Both eyes of an animated robot head turn together on one axle. Positions are from the head's middle plane.

- It turns ±20° in two flanged polymer bushes of 5 mm bore, in plates 24 mm to each side.
- The eyeballs are 68 mm across, centred 49 mm to each side. Each has a 5.2 mm bore and an M3 set screw.
- A crank near the middle drives it. The servo can stall at 1.07 N m, which is 53 N on the crank's 20 mm arm.
- The eyelids swing freely on the same axle.
- Its ends must not show outside the eyeballs.
- It runs dry, indoors, for years of daily shows.

The polymer bushes want a smooth, hard-wearing journal that doesn't rust without oil. So this is a plain length of stainless 303 bar, sawn and then ground centreless to 4.95 mm. That gives 0.05 mm of play in the bushes.

It is 160 mm long. Each end stops 80 mm from the middle, 3 mm inside the eyeball's surface, and still passes through most of the ball.

If the servo stalls, 1.07 N m twists the shaft by 1,070 / 23.8 = 45 MPa. The 53 N on the crank bends it between the bushes by about 50 MPa. Both are modest for this steel.

The set screws bear on the plain round, so there are no flats or grooves, and crank and eyes can be turned to line up before they are tightened.

CAD program (build123d, mm):

```python
"""Eye shaft."""

from build123d import *

EYE_Y = 49
EYE_R = 34
EYE_SHAFT = 5
Z = Vector(0, 0, 1)


def point(axis, level, p):
    """A point of the plane across X (y, z), Y (x, z) or Z (x, y)."""
    return Vector(level, p[0], p[1]) if axis.X else Vector(p[0], level, p[1]) if axis.Y else Vector(p[0], p[1], level)


def facing(axis, edges):
    face = Face(Wire(edges))
    return face if face.normal_at().dot(axis) > 0 else -face


def disc(axis, level, d, at=(0, 0)):
    return facing(axis, [Edge.make_circle(d / 2, Plane(point(axis, level, at), z_dir=axis))])


EYE_SHAFT_HALF = EYE_Y + EYE_R - 3
EYE_PLAY = 0.05

with BuildPart() as piece:
    extrude(disc(Z, -EYE_SHAFT_HALF, EYE_SHAFT - EYE_PLAY), 2 * EYE_SHAFT_HALF)

result = piece.part
```
